Wet, gloved fingers turn this part to clamp a glass plate in a buffer cell, with up to 0.6 N m. It must hold a closed M8 brass bush, 12 mm across and 19 mm long, flush with its bearing face, and press on a flat plate across a slot 8.2 mm wide; there is 31 mm of room in front of that plate, and the axis lies 30 mm below the tank's rim. A year's output takes 1,200, and the workshop can afford one small tool.

With 1,200 a year of one shape, this is where a mould pays. I choose polypropylene, moulded over the brass bush: it shrugs off buffer and detergent.

Three lobes reach 18 mm from the axis, with waists at 10, so wet fingers can't slip round. At 18 mm, 0.6 N m takes 33 N. The lobes are 9 mm thick and sit on a hub 13 long, which keeps the fingers off the plate. The whole knob is 22 mm high.

The hub is 17.5 mm across at its face, more than twice the slot's width, and leaves 2.8 mm of plastic round the bush. The lobes are cored from behind to walls of 2.5 mm, since solid ones would sink and cool slowly. Lobes, pockets and hub have 1 degree of draft. The front stays closed over the bush, with a shallow dimple 8 mm across.

The model, in CadQuery:

```python
"""Knob. Three lobes, cored from behind, moulded over a brass insert; origin on the face that bears."""

from math import cos, radians, sin
import cadquery as cq

INSERT_D = 12
INSERT_L = 19
HUB_D, HUB_H, HEAD_H, LOBE_R, LOBE_W, WAIST_R, DRAFT = 18, 13, 9, 18, 10, 10, 1
DIMPLE_D, DIMPLE_DEEP = 8, 0.3
KNOB_WALL = 2.5


def turned(x, y, angle):
    c, s = cos(radians(angle)), sin(radians(angle))
    return (x * c - y * s, x * s + y * c)


lobes = cq.Workplane("XY").moveTo(LOBE_W / 2, LOBE_R)
for a in (0, 120, 240):
    left = turned(-LOBE_W / 2, LOBE_R, a)
    right = turned(LOBE_W / 2, LOBE_R, a + 120)
    lobes = lobes.lineTo(*left).threePointArc(turned(0, WAIST_R, a + 60), right)
outline = lobes.close().val()

head = (
    cq.Workplane("XY", origin=(0, 0, HUB_H))
    .placeSketch(cq.Sketch().face(outline))
    .extrude(HEAD_H, taper=DRAFT)
    .edges("not(<Z or >Z)")
    .fillet(1)
    .faces(">Z")
    .edges()
    .fillet(0.6)
)

pockets = (
    cq.Sketch()
    .face(outline.offset2D(-KNOB_WALL)[0])
    .circle(HUB_D / 2 + 0.1, mode="s")
)
cores = (
    cq.Workplane("XY", origin=(0, 0, HUB_H))
    .placeSketch(pockets)
    .extrude(HEAD_H - KNOB_WALL, taper=DRAFT)
    .edges("not(<Z or >Z)")
    .fillet(0.8)
)

hub = cq.Workplane(
    obj=cq.Solid.makeCone(HUB_D / 2 - HUB_H * sin(radians(DRAFT)), HUB_D / 2, HUB_H)
)
dimple = (
    cq.Workplane("XY", origin=(0, 0, HUB_H + HEAD_H))
    .circle(DIMPLE_D / 2)
    .extrude(-DIMPLE_DEEP)
)
bore = cq.Workplane("XY").circle(INSERT_D / 2).extrude(INSERT_L)

result = head.cut(cores).cut(dimple).union(hub).cut(bore)
```
